A three-pole vacuum circuit breaker needs a wall that closes its spring mechanism behind and above and carries the poles, 1,500 a year, in dust and damp. Each pole, at 210 pitch, stands on four M10 bolts spaced 92 × 110 round a 23 mm bush and pulls up with 3.3 kN, while two 4 mm ribs, 15 either side of its axis, pull down with 6.6 kN; rod nuts 21 to 27 below the seats are set from behind. With heights from those seats and depths forward from the pole axes, pole feet reach 73, a flywheel comes within 156 and up to 350 high, 4 mm plates meet the front at ±40 and ±191 and side plates at ±287; on top sit a 30 mm conduit elbow at −110, 275 deep, and a shield on M5 screws at ±85 and ±255, 226 deep. The elbow has two M4 screws at −85, 257.5 and 291.5 deep. The wall also bears a control board on four M4 standoffs, 104 × 138 apart about −122 and 265 high, an M3 spring eye at 107.5, 180 high, and a 10 mm pawl lifter with a 20 mm tab at 123.4, 263 high. In front, a cover's top lip reaches back to 308 deep between ±190, and beyond ±195 its wings' inner faces sweep back by 7° from 322.5 deep.

Roof, back wall, slope, pole deck and a rear skirt are one sheet of 3 mm S235, 574 wide, laser cut and given four bends. No seam has to be welded between mechanism and poles, and one cut sets the poles' pitch and the places of the 4 mm plates.

The vertical wall's inner face lies 148 forward of the pole axes, 8 clear of the flywheel, and the roof's underside 362 up, 12 clear. Below, the wall slopes back to the deck.

Plates and ribs have tabs that enter slots of 20.2 × 4.2, so they locate themselves for welding. The ribs bring the rockers' 6.6 kN into the deck close to the pole bolts, which pull the other way with 3.3 / 4 = 0.8 kN each.

The skirt, 64 high, stiffens the deck's rear edge. A window of 70 × 24 behind each pole, 14 to 38 below the seats, lets a spanner reach the rod nut. The sheet is painted with the welded frame.

CAD program (build123d, mm):

```python
"""Frame wall. Roof, back wall, slope and pole deck in one sheet.

x runs to the right, y to the back, z up. The pole axes stand at y = 316, and the pole seats lie at z = 120.
"""

import math
from build123d import *

def polar(centre, radius, angle):
    return (centre[0] + radius * math.cos(math.radians(angle)), centre[1] + radius * math.sin(math.radians(angle)))


def heading(a, b):
    return math.degrees(math.atan2(b[1] - a[1], b[0] - a[0])) % 360


def turned(point, centre, angle):
    return polar(centre, math.dist(centre, point), heading(centre, point) + angle)


def pitch_radius(teeth):
    return CHAIN_PITCH / 2 / math.sin(math.pi / teeth)


O = (0, 0)
SIDES = (-1, 1)
SHEET = 3
CLEAR = {3: 3.4, 4: 4.5, 5: 5.5, 6: 6.6, 8: 9, 10: 11, 12: 13.5, 16: 17.5}
WELD_PLAY = 0.2
EDGE_BREAK = 0.3  # on pieces too large to tumble
FRAME_X, FRAME_FRONT, FRAME_BACK, ROOF_Z = 290, 8, 394, 485
INNER_X = FRAME_X - SHEET
WALL_Y, KNEE_Z, DECK_Y, DECK_Z = 171, 271, 217, 120
DECK_SKIRT, SKIRT_WINDOW, SKIRT_WINDOW_Z = 64, (70, 24), 94  # a spanner reaches each rod's eye through a window
PLATE_T = 4
OUTER_PLATE_X = 191
MIDDLE_PLATE_X = 40
RIB_X = 15
TAB_L = 20
PLATE_TAB_ZS = (300, 440)
RIB_TAB_YS = (256, 364)
COVER_Y = -8
CREASE_X = 195
WING_ANGLE = 7
SHIELD_SCREWS = [(x, 90) for x in (-255, -85, 85, 255)]
ELBOW_AT = (-110, 41.5)
ELBOW_SCREWS = [(25, s * 17) for s in SIDES]
POLE_XS = (-210, 0, 210)
POLE_Y = 316
INSERTS = [(a * 46, b * 55) for a in SIDES for b in SIDES]
LINK_T = 12
CAM = (85, 395)
CHAIN_X = 141
CHAIN_PITCH = 12.7
TEETH = (25, 13)
CHAIN_CENTRES = 169.7
CHAIN_ANGLE = 263
CHAIN_RADII = [pitch_radius(teeth) for teeth in TEETH]
CHAIN_LEAN = math.degrees(math.asin((CHAIN_RADII[0] - CHAIN_RADII[1]) / CHAIN_CENTRES))
WHEEL_HUB = (86, -11.4, 46, 21)
DISC_X, NOTCH_AT = WHEEL_HUB[1] - 0.2 - LINK_T / 2, CHAIN_ANGLE - 90 + CHAIN_LEAN + 3 * 360 / TEETH[0]  # of the disc that the drive pawl turns: its place from the chain's middle, and the angle of its notch; they place the pawl lifter's slot
DRIVE_PAWL = (22.5, -27)
DRIVE_PAWL_HORN = (2, -24)
HORN_R = 3
DRIVE_PAWL_LIFT, LIFTED_AT, LIFTER_T = 16, 195, 10  # degrees by which the lifter lifts the drive pawl, degrees of the chain wheel's turn at which it has done so, and the lifter's thickness
HORN_LIFTED = turned((DRIVE_PAWL[0] + DRIVE_PAWL_HORN[0], DRIVE_PAWL[1] + DRIVE_PAWL_HORN[1]), DRIVE_PAWL, -DRIVE_PAWL_LIFT)
LIFTER = polar(CAM, math.dist(O, HORN_LIFTED) + 2 * HORN_R, NOTCH_AT + LIFTED_AT + heading(O, HORN_LIFTED))
RELEASE_PIN = (96, 274)
BLOCKER_X = 107.5
BLOCKER_EYE = (4, 26)
BOARD_AT = (-122, 385)
BOARD_HOLES = [(a * 52, b * 69) for a in SIDES for b in SIDES]
BLOCKER_SPRING_Z = RELEASE_PIN[1] + BLOCKER_EYE[1]


def outline(points):
    """A closed outline through (u, v) or (u, v, corner radius); ("arc", (u, v)) bows the side that it stands in."""
    corners = []
    for k, point in enumerate(points):
        if point[0] == "arc":
            corners[-1][3] = Vector(*point[1])
            continue
        here = Vector(*point[:2])
        if len(point) < 3 or not point[2]:
            corners.append([here, None, here, None])
            continue
        a, b = [(Vector(*p[:2]) - here).normalized() for p in (points[k - 1], points[(k + 1) % len(points)])]
        half = math.acos(a.dot(b)) / 2
        leg = point[2] / math.tan(half)
        corners.append([here + a * leg, here + (a + b).normalized() * point[2] * (1 / math.sin(half) - 1), here + b * leg, None])
    with BuildSketch(mode=Mode.PRIVATE) as sketch:
        with BuildLine():
            for (start, middle, end, bow), following in zip(corners, corners[1:] + corners[:1]):
                if middle is not None:
                    ThreePointArc(start, middle, end)
                if bow is not None:
                    ThreePointArc(end, bow, following[0])
                elif (following[0] - end).length > 1e-6:
                    Line(end, following[0])
        make_face()
    return sketch.sketch


def folded(points, thick, radius=None):
    """The section of a sheet that is folded along this middle line; the inside radius is one thickness unless given."""
    radius, line = radius or thick, [Vector(*p) for p in points]
    ways = [(b - a).normalized() for a, b in zip(line, line[1:])]
    faces = {1: [], -1: []}
    for point, before, after in zip(line, ways[:1] + ways, ways + ways[-1:]):
        mitre = Vector(-before.Y - after.Y, before.X + after.X) / (1 + before.dot(after))
        bend = before.cross(after).Z
        for side in SIDES:
            corner = point + mitre * side * thick / 2
            faces[side].append((corner.X, corner.Y, 0 if abs(bend) < 1e-9 else radius if bend * side > 0 else radius + thick))
    return outline(faces[-1] + faces[1][::-1])


def cut_edges(sheet, thick, holes_over=25):
    """The edges that a hand meets on a folded sheet: its rim and its open holes. They are raw as it comes from the laser."""
    leaves = [face for face in sheet.faces().filter_by(GeomType.PLANE) if 2 * face.area > thick * face.outer_wire().length]
    bends = sheet.faces().filter_by(GeomType.CYLINDER).edges().filter_by(GeomType.LINE)
    return [edge for leaf in leaves for wire in leaf.wires() if wire.length > math.pi * holes_over for edge in wire.edges() if edge not in bends]


def circles(holes):
    """Circles from (centre, diameter)."""
    with BuildSketch(mode=Mode.PRIVATE) as sketch:
        for centre, diameter in holes:
            with Locations(centre):
                Circle(diameter / 2)
    return sketch.sketch


def each(centres, diameter):
    return [(centre, diameter) for centre in centres]


def at_x(x):
    """The (y, z) plane at x; it extrudes to the right."""
    return Plane.YZ.offset(x)


def at_y(y):
    """The (x, z) plane at y; it extrudes to the front."""
    return Plane.XZ.offset(-y)


def at_z(z):
    return Plane.XY.offset(z)


def wing_y(x, depth=0):
    """The front cover's swept wing, so deep under its outer face."""
    return COVER_Y + (abs(x) - CREASE_X) * math.tan(math.radians(WING_ANGLE)) + depth / math.cos(math.radians(WING_ANGLE))


def slope_y(z, depth):
    """The sloping wall at a height, so deep under its outer face."""
    lean = math.atan2(DECK_Y - WALL_Y, KNEE_Z - DECK_Z)
    return WALL_Y + (KNEE_Z - z) * math.tan(lean) - depth / math.cos(lean)


def knee(depth):
    return (WALL_Y - depth, KNEE_Z - depth * math.tan(math.atan2(DECK_Y - WALL_Y, KNEE_Z - DECK_Z) / 2))


raw = False

h = SHEET / 2
line = [(FRAME_FRONT + 1, ROOF_Z - h), (WALL_Y - h, ROOF_Z - h), knee(h), (slope_y(DECK_Z - h, h), DECK_Z - h), (FRAME_BACK - h, DECK_Z - h), (FRAME_BACK - h, DECK_Z - DECK_SKIRT)]
with BuildPart() as wall:
    extrude(at_x(0) * folded(line, SHEET), INNER_X, both=True)
    for s in SIDES:  # the roof reaches forward behind the cover's wings
        ear = [(CREASE_X - 2, FRAME_FRONT + 1), (CREASE_X - 2, wing_y(CREASE_X, 2.5)), (INNER_X, wing_y(INNER_X, 2.5)), (INNER_X, FRAME_FRONT + 1)]
        extrude(at_z(ROOF_Z - SHEET) * outline([(s * x, y) for x, y in ear]), SHEET)
    roof_holes = [(ELBOW_AT, 31)] + each(SHIELD_SCREWS, CLEAR[5]) + each([(ELBOW_AT[0] + x, ELBOW_AT[1] + y) for x, y in ELBOW_SCREWS], CLEAR[4])
    extrude(at_z(ROOF_Z - SHEET) * circles(roof_holes), SHEET, mode=Mode.SUBTRACT)
    deck_holes = each([(x, POLE_Y) for x in POLE_XS], 23) + each([(x + u, POLE_Y + v) for x in POLE_XS for u, v in INSERTS], CLEAR[10])
    extrude(at_z(DECK_Z - SHEET) * circles(deck_holes), SHEET, mode=Mode.SUBTRACT)
    wall_holes = each([(BOARD_AT[0] + u, BOARD_AT[1] + v) for u, v in BOARD_HOLES], 4) + [((BLOCKER_X, BLOCKER_SPRING_Z), 3)]
    extrude(at_y(WALL_Y) * circles(wall_holes), SHEET, mode=Mode.SUBTRACT)
    with BuildSketch(at_y(FRAME_BACK)):
        with Locations([(x, SKIRT_WINDOW_Z) for x in POLE_XS]):
            RectangleRounded(*SKIRT_WINDOW, 6)
    with BuildSketch(at_y(WALL_Y)):
        with Locations([(s * x, z) for s in SIDES for x in (OUTER_PLATE_X, MIDDLE_PLATE_X) for z in PLATE_TAB_ZS]):
            Rectangle(PLATE_T + WELD_PLAY, TAB_L + WELD_PLAY)
        with Locations((CHAIN_X + DISC_X, LIFTER[1])):
            Rectangle(LIFTER_T + WELD_PLAY, TAB_L + WELD_PLAY)
    with BuildSketch(at_z(DECK_Z - SHEET)):
        with Locations([(x + s * RIB_X, y) for x in POLE_XS for s in SIDES for y in RIB_TAB_YS]):
            Rectangle(PLATE_T + WELD_PLAY, TAB_L + WELD_PLAY)
    extrude(amount=SHEET, mode=Mode.SUBTRACT)
    if not raw:
        chamfer(cut_edges(wall, SHEET), EDGE_BREAK)

result = wall.part
```
